The bed of an inversion table swings on two 24 mm steel axles, each running in an 80 mm long welded steel barrel with a 30 mm bore and 38 mm outside diameter. One of these bearings goes in each end of each barrel, 80,000 a year; from the barrel's end face there is 2.5 mm of room outward, to the bed's arm at one end and a 32 mm retaining disc at the other, and the bearing must keep both from rubbing on the barrel. Half the user's weight, 670 N, hangs 5.5 mm outside the barrel's inner end, the motion is a slow part turn, and nobody will oil it.

Slow turning under a light load and no oil point to a plain nylon bearing. I mould it in PA6, with a flange to take side thrust.

The load overhangs the inner bearing, so that one carries about 670 × 78.5 / 66 = 800 N. Over 24 mm of diameter and 14 mm of length that is 2.4 MPa.

The flange is 36 mm across and 2 mm thick. It leaves 0.5 mm at each end of the barrel, so the bed can move 1 mm sideways without binding.

Only about the first 5 mm of the body grips, with up to 0.08 mm of interference in the 30 mm bore. The rest tapers away, which helps both assembly and release from the mould. The flange is trapped by the arm or disc, so a firm press fit is not needed.

The bore is 24.5 mm at the flange and widens to 24.8 mm. This leaves room for weld distortion in the barrel and for nylon swelling with moisture.

The part in CadQuery (millimetres):

```python
"""Pivot bush."""

import cadquery as cq

TIGHT = 0.08
BARREL_D = 38
BARREL_WALL = 4
BUSH_L, BUSH_FLANGE_D, BUSH_FLANGE_T, BUSH_PLAY = 14, 36, 2, 0.5
AXLE_D = 24
PLUG_BAND = 3


def turned(profile):
    """A round piece about z from its (radius, z) corners."""
    return cq.Workplane("XZ").polyline(profile).close().revolve(360, (0, 0), (0, 1))


seat, bore, flange = (BARREL_D + TIGHT) / 2 - BARREL_WALL, (AXLE_D + BUSH_PLAY) / 2, BUSH_FLANGE_D / 2

result = turned([
    (bore, BUSH_FLANGE_T),
    (flange, BUSH_FLANGE_T),
    (flange, 0),
    (seat, 0),
    (seat, -PLUG_BAND),
    (seat - 0.25, -BUSH_L),
    (bore + 0.15, -BUSH_L),
])
```
